- A double gear in a mini servo: it takes the drive from a small pinion and passes it to the output wheel.
- It turns freely on a fixed 1.2 mm ground steel pin. Heights are from the gearbox floor.
- Driver: 9 teeth, module 0.3, profile shift +0.25, 6.0 mm away, reaching from 2.55 to 4.90.
- Driven: 23 teeth, module 0.4, profile shift -0.25, on the driver's axis, from 4.95 to 8.95.
- Both have a 25° pressure angle.
- Below, a gear on the same pin ends at 2.80, and a wheel beside it at 2.55. Above, a fixed seat face lies at 9.15.
- Side walls stand 5.0 mm from the pin.
- The output stalls at 0.16 N m.
- Numbers: 5,000 a year in kits, 100,000 in bare servos; greased, indoors.

Both tooth counts follow from the 6.0 mm centres: 12 / 0.3 - 9 = 31 for the wheel, and 12 / 0.4 - 23 = 7 for the pinion.

At stall the output wheel, with a 4.6 mm pitch radius, pushes back with 0.16 / 0.0046 = 35 N. The seven-tooth pinion has only 0.42 mm between its roots and the bore. That decides for glass-filled nylon, moulded in one piece.

The gear is 6.25 mm high, which leaves 0.05 mm at each end between the gear below and the seat above. Its wheel is 1.8 mm thick and passes 0.3 mm from the wheels above and below. The pinion runs the whole remaining height, so it covers the output wheel and also keeps the stack down.

The bore is 1.24 mm for free running. The gate's stub lies in a well, 0.25 mm deep, under the wheel, where it cannot rub.

The model, in FreeCAD:

```python
"""Third gear. The wheel's underside is z = 0, 2.85 above the gearbox floor; that floor is DECK_Z in the sums below."""

import math
import FreeCAD as App
import Part
from FreeCAD import Vector

DECK_Z = 16
LEAD_IN = 0.3
MESHES = ((9, 47, 0.2), (9, 39, 0.25), (9, 31, 0.3), (7, 23, 0.4))
PRESSURE_ANGLE, SHIFT, BACKLASH, ROOT_ROUND = 25, 0.25, 0.1, 0.4  # degrees, then in modules
PINION_ADDENDUM, WHEEL_ADDENDUM, TIP_CLEARANCE = 0.9, 1, 0.15  # in modules
PINION_RELIEF, WHEEL_RELIEF = (0.1, 0.1, 0, 0), (0, 0.1, 0, 0)  # in modules: deeper roots and, by half of it, thinner teeth let the fine nylon gears swell
RUN_PLAY, THRUST_PLAY = 0.04, 0.05  # in a gear's bore, which a ground core pin forms, and at each of its ends
SEAT_PLAY = 0.2
GEAR_PIN_D = 1.2
PIN_BOSS_H = 0.4
FIRST_FACE, SECOND_FACE, THIRD_FACE, OUTPUT_FACE = 0.7, 1.1, 1.8, 4  # at stall the wheels' teeth bear 14, 29, 46 and 53 MPa
GEAR_GAP = 0.3  # between wheels that overlap; their end float takes 0.2 of it at most
GATE_WELL_D, GATE_FLOOR_D, GATE_WELL_DEPTH, GATE_WELL_R = 1.3, 0.8, 0.25, 2.6  # under each wheel, for the gate's stub
FIRST_Z = DECK_Z + PIN_BOSS_H + THRUST_PLAY
SECOND_Z = FIRST_Z + FIRST_FACE + GEAR_GAP
THIRD_Z = SECOND_Z + SECOND_FACE + GEAR_GAP
OUTPUT_Z = THIRD_Z + THIRD_FACE + GEAR_GAP
PIN_SEAT_Z = OUTPUT_Z + OUTPUT_FACE + SEAT_PLAY


def polar(radius, degrees):
    return Vector(radius * math.cos(math.radians(degrees)), radius * math.sin(math.radians(degrees)), 0)


def gear_outline(teeth, module, shift, addendum, dedendum, relief, turn):
    """Involute teeth with round roots; one tooth points along turn."""
    alpha, pitch = math.radians(PRESSURE_ANGLE), module * teeth / 2
    root, tip = pitch - (dedendum + relief - shift) * module, pitch + (addendum + shift) * module
    base, foot, step = pitch * math.cos(alpha), root + ROOT_ROUND * module, 360 / teeth
    start = max(base, foot)

    def half(radius):
        roll = math.acos(min(1, base / radius))
        return math.degrees((math.pi / 2 + 2 * shift * math.tan(alpha) - (BACKLASH + relief) / 2) / teeth + math.tan(alpha) - alpha - math.tan(roll) + roll)

    edges = []
    for k in range(teeth):
        at = turn + k * step
        rising = [polar(r, at - half(r)) for r in (start, (start + tip) / 2, tip)]
        falling = [polar(r, at + half(r)) for r in (tip, (start + tip) / 2, start)]
        if foot < start:
            edges.append(Part.LineSegment(polar(foot, at - half(foot)), rising[0]).toShape())
        edges.append(Part.Arc(*rising).toShape())
        edges.append(Part.Arc(rising[-1], polar(tip, at), falling[0]).toShape())
        edges.append(Part.Arc(*falling).toShape())
        if foot < start:
            edges.append(Part.LineSegment(falling[-1], polar(foot, at + half(foot))).toShape())
        edges.append(Part.Arc(polar(foot, at + half(foot)), polar(root, at + step / 2), polar(foot, at + step - half(foot))).toShape())
    return Part.Face(Part.Wire(edges))


def pinion_outline(mesh, toward):
    """A tooth points toward its wheel."""
    teeth, _, module = MESHES[mesh]
    return gear_outline(teeth, module, SHIFT, PINION_ADDENDUM, WHEEL_ADDENDUM + TIP_CLEARANCE, PINION_RELIEF[mesh], toward)


def wheel_outline(mesh, toward):
    """A gap points toward its pinion."""
    _, teeth, module = MESHES[mesh]
    return gear_outline(teeth, module, -SHIFT, WHEEL_ADDENDUM, PINION_ADDENDUM + TIP_CLEARANCE, WHEEL_RELIEF[mesh], toward + 180 / teeth)


def gate_well(radius, depth=GATE_WELL_DEPTH):
    """The hollow in a wheel's underside, on its y axis."""
    return Part.makeCone(GATE_WELL_D / 2, GATE_FLOOR_D / 2, depth, Vector(0, radius, 0))


mesh = 2
wheel_toward = 180
pinion_toward = 180
face = THIRD_FACE
height = PIN_SEAT_Z - THRUST_PLAY - THIRD_Z
shaft = GEAR_PIN_D
well_depth = GATE_WELL_DEPTH

wheel = wheel_outline(mesh, wheel_toward).extrude(Vector(0, 0, face))
pinion = pinion_outline(mesh + 1, pinion_toward).extrude(Vector(0, 0, height))
gear = wheel.fuse(pinion).removeSplitter()

bore_r = (shaft + RUN_PLAY) / 2
sink_r = (shaft + RUN_PLAY + LEAD_IN) / 2
gear = gear.cut(Part.makeCylinder(bore_r, height + 2, Vector(0, 0, -1)))
gear = gear.cut(Part.makeCone(sink_r, 0, sink_r))  # 90 degree countersink
gear = gear.cut(gate_well(GATE_WELL_R, well_depth))

result = gear
Part.show(result)
```
